Hold a finned cooler and its thyristor module, 1.4 kg together, upright above the floor of a furnace's electrical base, so that air can enter the fins from below. The cooler's flat front face ends 30 mm above the floor and has M4 threads 41 mm above the floor, 56 mm to each side of its middle; the floor has M4 threads at the same 56 mm, 18 mm in front of that face. The module's foot covers the face from 57.5 mm up, and its body, 60 mm wide, juts forward above the floor screws' level; the fins are behind, the base is dry and may be laid on its back in handling, and the yearly need is 300.

Air has to reach the fins from underneath, so nothing may stand below them. The bracket is therefore an angle whose foot runs forward, away from the fins, and whose upright holds only the cooler's front face. It is laser-cut and folded from 2 mm DC01 sheet and zinc-plated.

The upright is 52 mm high: it laps the cooler by 22 mm and stops 5.5 mm under the module's foot. The floor part is 36 mm deep, with its holes in the middle. These lie 26 mm outside the module's body, so a key reaches the screws from above.

The width of 134 mm leaves 11 mm beyond each hole's middle, or 8.75 mm of metal beyond its edge. The worst load comes with the base on its back, when 14 N acts 110 mm from the bend, or 1.5 N·m. The section modulus is 134 × 2² / 6 = 89 mm³, so the stress is 17 MPa. All four holes are 4.5 mm, for M4.

The model, in FreeCAD:

```python
"""Sink bracket. Holds the sink off the floor, its fins upright and open at both ends."""

import FreeCAD as App
import Part
from FreeCAD import Vector

SIDES = (-1, 1)
UP = Vector(0, 0, 1)
FRONT = Vector(0, -1, 0)
THICK = 2
CLEAR = {3: 3.4, 4: 4.5, 5: 5.5, 6: 6.6, 8: 9}
SINK_L = 160
FIN_PITCH = 14
SINK_LIFT, SINK_LAP, SINK_FOOT, SINK_SCREWS = 30, 22, 36, 8 * FIN_PITCH

SINK_THREADS = [(s * SINK_SCREWS / 2, (SINK_LAP - SINK_L) / 2) for s in SIDES]


def round_bend(shape, middle, radius):
    """Round the edge whose middle is at the given point."""
    edges = [e for e in shape.Edges if e.CenterOfMass.isEqual(middle, 1e-4)]
    return shape.makeFillet(radius, edges)


def holes(points, direction, d):
    """Cutters for holes through the sheet, from THICK outside its outer face."""
    return [Part.makeCylinder(d / 2, 3 * THICK, p - direction * THICK, direction) for p in points]


length = SINK_SCREWS + SINK_LAP
height = SINK_LIFT + SINK_LAP
profile = Part.makePolygon([Vector(-length / 2, y, z) for y, z in [
    (-SINK_FOOT, 0),
    (0, 0),
    (0, height),
    (-THICK, height),
    (-THICK, THICK),
    (-SINK_FOOT, THICK),
    (-SINK_FOOT, 0),
]])
bracket = Part.Face(profile).extrude(Vector(length, 0, 0))
bracket = round_bend(bracket, Vector(0, 0, 0), 2 * THICK)
bracket = round_bend(bracket, Vector(0, -THICK, THICK), THICK)

foot_points = [Vector(s * SINK_SCREWS / 2, -SINK_FOOT / 2, 0) for s in SIDES]
sink_points = [Vector(x, 0, SINK_LIFT + SINK_L / 2 + y) for x, y in SINK_THREADS]
bracket = bracket.cut(holes(foot_points, UP, CLEAR[4]) + holes(sink_points, FRONT, CLEAR[4]))

result = bracket
Part.show(result)
```
